Wash water enters a robot through a hollow mast and must be split to two hoses. This part does that, hung under a 3 mm bridge of the hull. The datum is the mast's axis on the bridge's underside; y runs to the hull's sides.

1. The mast ends in a nipple 15.9 mm in diameter, which reaches 9 mm down. It has a 12.5 × 2 mm O-ring in a groove of 12.8 mm floor diameter, and plugs in from above.
2. Two push-in hose connectors with G1/8 threads, 20 mm long outside, face outward along y. Hands reach them through holes in the bridge from y 80 to 190 on each side.
3. M4 × 10 screws come from above at x 8.5, y 68 and x −8.5, y −68.
4. The part goes in through a side opening 74 mm wide and 24 mm high.
5. Water at 3 bar.
6. 200 a year.

Two opposite ports and one from above are three drilled holes, so a sawn length of 6061-T6 flat bar does the job without welds or extra joints. It is 150 mm long, so the connectors reach from 75 to 95 mm, and their outer 15 mm lie under the hand holes. At 22 mm high it passes the opening with 2 mm to spare.

The 8.8 mm bore is drilled from both ends and meets in the middle, 15 mm below the top, with a G1/8 thread 9 mm deep at each end.

The mast's socket is reamed to 16 mm and 12 mm deep. Round the 12.8 mm groove that leaves 1.6 mm for the 2 mm cord, a squeeze of 20%. An 18 mm countersink leads the O-ring in.

The M4 threads are blind and lie beside the bore, with over 3 mm of metal between, so they can't leak.

The model, in OpenSCAD:

```openscad
// Water tee.

$fn = 96;
eps = 0.5;

G18 = 9.73;
G18_PITCH = 0.907;
G18_DEPTH = 9;
M4 = 4;
M4_PITCH = 0.7;  // ISO 261 coarse
M4_DEPTH = 8.5;

// a bar under the bridge, its top at z = 0; the mast plugs into its socket
TEE = [25, 150, 22];
TEE_BORE_Z = -15;
TEE_SOCKET = [16, 12];  // diameter, depth
TEE_SCREWS = [for (k = [-1, 1]) [k * 8.5, k * 68]];

width = TEE[0];
length = TEE[1];
height = TEE[2];

function tap_drill(m, pitch) = round((m - pitch + 0.01) * 10) / 10;

// A thread of that depth; a blind hole is drilled three pitches deeper.
module tapped(m, pitch, depth) {
    r = tap_drill(m, pitch) / 2;
    drilled = depth + 3 * pitch;
    rotate_extrude()
        polygon([
            [0, eps], [m / 2, eps], [m / 2, -depth],
            [r, -depth], [r, -drilled], [0, -drilled - 0.6 * r]
        ]);
}

// A reamed socket with a countersunk mouth and a drill point.
module socket(d, depth) {
    wide = d / 2;
    mouth = wide + 1;
    r = (d - 0.5) / 2;
    rotate_extrude()
        polygon([
            [0, eps], [mouth, eps], [mouth, 0], [wide, wide - mouth],
            [wide, -depth], [r, -depth], [0, -depth - 0.6 * r]
        ]);
}

// The water bore from end to end, threaded at both ends.
module bore() {
    rotate([90, 0, 0]) {
        cylinder(d = tap_drill(G18, G18_PITCH), h = length + 2 * eps, center = true);
        for (k = [-1, 1])
            translate([0, 0, k * (length / 2 + (eps - G18_DEPTH) / 2)])
                cylinder(d = G18, h = G18_DEPTH + eps, center = true);
    }
}

difference() {
    translate([-width / 2, -length / 2, -height])
        cube(TEE);

    translate([0, 0, TEE_BORE_Z])
        bore();

    socket(TEE_SOCKET[0], TEE_SOCKET[1]);

    for (at = TEE_SCREWS)
        translate(at)
            tapped(M4, M4_PITCH, M4_DEPTH);
}
```
